- Job: carries the arm drive of a flag-waving mannequin on two upright posts, inside its chest.
- Datum: midway between the post axes, at the top face of the 3 mm waist plate on which the bracket stands and to which it is welded.
- Posts: 30 mm round, 170 apart. M6 bolts pass fore and aft at 45 and 150 mm height. The frame must shift at least 11 mm up or down on them.
- Outer shoulder bearing: mounted on a face 104 mm to the right; axis 390 up and 30 forward; two M6 bolts 48 apart, one above the other. Load 0.8 kN in any direction across the shaft.
- The shaft has a 16 mm collar and arrives from the front with this bearing already on it.
- Motor plate: three M6 screws from behind, 15 to the left, at 205, 235 and 265 height.
- Connector, 20 mm round: 46 to the left, 257 up.
- The torso shell, 260 x 188 mm inside at its narrowest, is lowered over everything.
- Damp air; 150 a year.

One sheet can reach all these places if it is bent to a channel, so the bracket is laser-cut from 3 mm S235, bent twice, welded to the waist plate and only then zinc-plated with it: welding over zinc gives off harmful fumes and leaves the seam bare to the damp. The web is 208 mm wide and lies against the backs of both posts. Its bolt slots are 34 mm long, which gives an M6 bolt 14 mm each way against the 11 needed.

The right flange rises past the web to the bearing. A 20 mm slot, open to the front, lets the collar slide in sideways, so the drive can be finished on the bench. The bearing's housing then bridges the slot. Clinch nuts go in 8.7 mm holes above and below it, because nobody can hold a nut there once the drive is in.

The left flange is only a 32 mm lip that stiffens the web. Three windows take out about 0.6 kg.

The part in CadQuery (millimetres):

```python
"""Shoulder bracket. x runs up from its foot, y to the figure's right, z forward from the back of its web, which lies 18 behind the brief's datum.
Places among the constants are the whole figure's: x forward from the post axes, y to its left, z up from the ground, which lies 1065 below the datum."""

import cadquery as cq

POST_Y = 85  # each leg's post from the middle
WAIST_Z = 1062
SHOULDER_X = 30
SHOULDER_Z = 1455
POST_D = 30
POST_BOLT_Z, POST_SLOT_L = (1110, 1215), 34  # the slots give 14 each way; the height of legs and hips scatters by 11
PLATE_T = 3
CLEAR = {4: 4.5, 5: 5.5, 6: 6.6}  # clearance holes
BRACKET_HALF, BRACKET_TOP, BRACKET_FRONT, BRACKET_LIP = 104, 1345, 55, 32
BRACKET_WINDOWS = (((1095, 1315), (-66, -20)), ((1095, 1235), (6, 66)))  # (z, y)
CHEEK_WINDOW, CHEEK_SLOT = ((1095, 1315), (4, 36)), 20  # (z, x); the shaft comes in through the slot
MOTOR_PLATE_SCREW_Y = 15
MOTOR_PLATE_SCREW_Z = (1270, 1300, 1330)
PLUG_AT = (46, 1322)  # (y, z)
CLINCH_HOLE = 8.7
BEARING_BOLTS = 48
WEB_X = -POST_D / 2 - PLATE_T
BRACKET_Z = WAIST_Z + PLATE_T

SETBACK = 2 * PLATE_T
WEB_H, WEB_HALF = BRACKET_TOP - BRACKET_Z, BRACKET_HALF - SETBACK
BEARING_EAR = BEARING_BOLTS / 2 + 13
PLUG_D = 20


def window(plane, x, y, length, width):
    """A cutter for a window with rounded corners, one plate deep."""
    outline = cq.Sketch().rect(length, width).vertices().fillet(12)
    return plane.center(x, y).placeSketch(outline).extrude(PLATE_T)


def make_web():
    """The web with the right-angle bends along both its sides."""
    inner = BRACKET_HALF - PLATE_T
    web = (
        cq.Workplane("YZ")
        .moveTo(-WEB_HALF, 0)
        .lineTo(WEB_HALF, 0)
        .radiusArc((BRACKET_HALF, SETBACK), -SETBACK)
        .lineTo(inner, SETBACK)
        .radiusArc((WEB_HALF, PLATE_T), PLATE_T)
        .lineTo(-WEB_HALF, PLATE_T)
        .radiusArc((-inner, SETBACK), PLATE_T)
        .lineTo(-BRACKET_HALF, SETBACK)
        .radiusArc((-WEB_HALF, 0), -SETBACK)
        .close()
        .extrude(WEB_H)
    )
    for (z0, z1), (y0, y1) in BRACKET_WINDOWS:
        web = web.cut(window(cq.Workplane("XY"), (z0 + z1) / 2 - BRACKET_Z, -(y0 + y1) / 2, z1 - z0, y1 - y0))
    screws = (
        cq.Workplane("XY")
        .pushPoints([(z - BRACKET_Z, -MOTOR_PLATE_SCREW_Y) for z in MOTOR_PLATE_SCREW_Z])
        .circle(CLEAR[6] / 2)
        .extrude(PLATE_T)
    )
    slots = (
        cq.Workplane("XY")
        .pushPoints([(z - BRACKET_Z, y) for z in POST_BOLT_Z for y in (-POST_Y, POST_Y)])
        .slot2D(POST_SLOT_L, CLEAR[6])
        .extrude(PLATE_T)
    )
    plug = cq.Workplane("XY").center(PLUG_AT[1] - BRACKET_Z, -PLUG_AT[0]).circle(PLUG_D / 2 + 0.15).extrude(PLATE_T)
    return web.cut(screws).cut(slots).cut(plug)


def make_cheek():
    """The bracket's right flange, which carries the outer bearing: x up, y forward."""
    shaft_x, shaft_y, front = SHOULDER_Z - BRACKET_Z, SHOULDER_X - WEB_X, BRACKET_FRONT - WEB_X
    top, ((z0, z1), (x0, x1)) = shaft_x + BEARING_EAR, CHEEK_WINDOW
    origin = (0, BRACKET_HALF, 0)
    slot = (
        cq.Workplane("XZ", origin=origin)
        .center(shaft_x, shaft_y + front / 2)
        .slot2D(front + CHEEK_SLOT, CHEEK_SLOT, 90)
        .extrude(PLATE_T)
    )
    bolts = (
        cq.Workplane("XZ", origin=origin)
        .pushPoints([(shaft_x + dx, shaft_y) for dx in (-BEARING_BOLTS / 2, BEARING_BOLTS / 2)])
        .circle(CLINCH_HOLE / 2)
        .extrude(PLATE_T)
    )
    mouth = cq.selectors.BoxSelector(
        (shaft_x - CHEEK_SLOT, 0, front - 1), (shaft_x + CHEEK_SLOT, BRACKET_HALF + 1, front + 1)
    )
    return (
        cq.Workplane("XZ", origin=origin)
        .polyline([(0, SETBACK), (WEB_H, SETBACK), (top, shaft_y - 32), (top, front), (0, front)])
        .close()
        .extrude(PLATE_T)
        .edges("|Y")
        .edges(">X")
        .fillet(14)
        .cut(slot)
        .edges("|Y")
        .edges(mouth)
        .fillet(4)
        .cut(bolts)
        .cut(
            window(
                cq.Workplane("XZ", origin=origin),
                (z0 + z1) / 2 - BRACKET_Z,
                (x0 + x1) / 2 - WEB_X,
                z1 - z0,
                x1 - x0,
            )
        )
    )


def make_lip():
    return (
        cq.Workplane("XZ", origin=(0, PLATE_T - BRACKET_HALF, 0))
        .polyline([(0, SETBACK), (WEB_H, SETBACK), (WEB_H, BRACKET_LIP), (0, BRACKET_LIP)])
        .close()
        .extrude(PLATE_T)
        .edges("|Y")
        .edges(">X")
        .edges(">Z")
        .fillet(6)
    )


result = make_web().union(make_cheek()).union(make_lip())
```
